Please design the driven bevel ring of a hollow robot wrist. It turns the next housing, an aluminium casting.

Its mate has 62 teeth of module 2 and 25° pressure angle, with tips 125.6 mm across and teeth that start at 109.6 mm. The two axes cross at 50° and the ratio is 1:1. Torque is 88 N m, with peaks of 211.

Measured from the crossing along the ring's own axis: the housing's face lies at 39.1 mm and has a 96 mm bore. Round it sits a bearing 120 × 136 × 8 whose inner ring starts at 39.0 mm; the ring must clamp that inner ring. In the bore, a bearing 80 × 96 × 8 starts at 41 mm and must not creep out. A retaining ring 85 mm across turns in the middle, with hoses inside it.

The gears run in grease. Backlash is set with shims. 300 a year.

The tooth force at peak is 211 / 0.0588 m = 3.6 kN on a thin ring, so the teeth must be hard. The ring is turned from 16MnCr5, its 62 teeth are milled, and after case-hardening it is lapped with its mate. The teeth have full round roots, which keeps the stress at their feet low.

The back face lies at 39.0 mm and reaches 125.6 mm across, so it lands on the large bearing's inner ring. The 0.1 mm gap to the housing makes sure that the ring clamps the bearing first.

A ground spigot, 95.98 mm across, enters the housing's bore by 1.75 mm. It centres the gear, and stops 0.15 mm short of the small bearing to keep it in. The 89.2 mm bore clears the retaining ring.

Inside the teeth a 5 mm web has holes for twelve M3 screws, 51.6 mm from the axis, and for one 5 mm dowel, 52.2 mm from it. Alone, the dowel would see 211 / 0.0522 = 4.0 kN, or 206 MPa in shear, which a hardened pin bears.

The model, in CadQuery:

```python
"""Axis 5 ring."""

import math
import cadquery as cq


def sin(degrees):
    return math.sin(math.radians(degrees))


def cos(degrees):
    return math.cos(math.radians(degrees))


def tan(degrees):
    return math.tan(math.radians(degrees))


WRIST_BEND = 50
A5_BEARING_Z = 39
SLIM_BEARING = (80, 96, 8)
IDLER_BEARING_Z = 41
RACE = 3.4  # width of a shoulder that bears on one ring only
BEVEL_MODULE, BEVEL_ANGLE, BEVEL_PLAY, BEVEL_CONE = 2, 25, 0.04, WRIST_BEND / 2  # lapped in pairs after hardening, and shimmed to this play
OUTER_TEETH = 62
OUTER_RIM_R = 54.8


def bevel_flank(teeth, dip, side):
    """The way from the apex along a flank of the gap that lies on -y: a spherical involute."""
    base = math.asin(cos(BEVEL_CONE) * cos(BEVEL_ANGLE))

    def roll(dip):
        return math.acos(sin(dip) / math.cos(base)) / math.sin(base) - math.acos(math.tan(base) * tan(dip))

    half = (math.pi + BEVEL_PLAY / BEVEL_MODULE) / 2 / teeth + roll(dip) - roll(BEVEL_CONE)
    return cq.Vector(side * cos(dip) * math.sin(half), -cos(dip) * math.cos(half), -sin(dip))


# how far tips, lowest contact and roots dip from the apex
# under the lowest contact the root is a full round, 0.8 to 0.9 in radius
addendum = math.degrees(math.atan(0.85 * BEVEL_MODULE * cos(BEVEL_CONE) / (BEVEL_MODULE * OUTER_TEETH / 2)))
tip_r = BEVEL_MODULE * OUTER_TEETH / 2 + 0.8
face = BEVEL_CONE - addendum
foot = BEVEL_CONE + addendum
half, above = (bevel_flank(OUTER_TEETH, dip, 1).x for dip in (foot, foot - 0.01))
lean = math.atan2(above - half, math.radians(0.01))
root = foot + math.degrees(half * (1 - math.sin(lean)) / math.cos(lean))


def gap_section(radius):
    middle = cq.Vector(0, -cos(root), -sin(root))
    reach, dips = radius / cos(root), (foot, BEVEL_CONE, face - 0.3)
    left, right = (
        [way * (reach / way.dot(middle)) for way in (bevel_flank(OUTER_TEETH, dip, side) for dip in dips)]
        for side in (-1, 1)
    )
    return cq.Wire.assembleEdges([
        cq.Edge.makeThreePointArc(*right),
        cq.Edge.makeLine(right[2], left[2]),
        cq.Edge.makeThreePointArc(*left[::-1]),
        cq.Edge.makeThreePointArc(left[0], middle * reach, right[0]),
    ])


def tooth_gaps():
    """The gaps of a bevel ring that lies above its apex."""
    gap = cq.Solid.makeLoft([gap_section(OUTER_RIM_R - 3), gap_section(tip_r + 1)], True)
    gap = gap.rotate(cq.Vector(0, 0, 0), cq.Vector(0, 1, 0), 180)
    return [
        gap.rotate(cq.Vector(0, 0, 0), cq.Vector(0, 0, 1), (k + 0.5) * 360 / OUTER_TEETH)
        for k in range(OUTER_TEETH)
    ]


SCREW_GRIP, SCREW_CLEARANCE = 5, 3.4
DOWEL_HOLE = 5.03
CHAMFER = 0.5

A5_RING_WEB, A5_RING_BORE = A5_BEARING_Z - SCREW_GRIP, SLIM_BEARING[1] / 2 - RACE
A5_SPIGOT_R, A5_SPIGOT_END = SLIM_BEARING[1] / 2 - 0.01, IDLER_BEARING_Z - 0.15  # centres the ring, and keeps the small bearing in
A5_RING = [
    (A5_RING_BORE, A5_RING_WEB + CHAMFER),
    (A5_RING_BORE + CHAMFER, A5_RING_WEB),
    (OUTER_RIM_R, A5_RING_WEB),
    (OUTER_RIM_R, OUTER_RIM_R * tan(face)),
    (tip_r, tip_r * tan(face)),
    (tip_r, A5_BEARING_Z - CHAMFER),
    (tip_r - CHAMFER, A5_BEARING_Z),
    (A5_SPIGOT_R, A5_BEARING_Z),
    (A5_SPIGOT_R, A5_SPIGOT_END),
    (A5_RING_BORE + CHAMFER, A5_SPIGOT_END),
    (A5_RING_BORE, A5_SPIGOT_END - CHAMFER),
]

gear = cq.Workplane("XZ").polyline(A5_RING).close().revolve(360, (0, 0, 0), (0, 1, 0))
gear = gear.cut(cq.Compound.makeCompound(tooth_gaps()))

below_web = cq.Workplane("XY", origin=(0, 0, A5_RING_WEB - 1))
screw_holes = below_web.polarArray(51.6, 15, 360, 12).circle(SCREW_CLEARANCE / 2).extrude(SCREW_GRIP + 2)
dowel_hole = below_web.center(52.2, 0).circle(DOWEL_HOLE / 2).extrude(SCREW_GRIP + 2)

result = gear.cut(screw_holes).cut(dowel_hole)
```
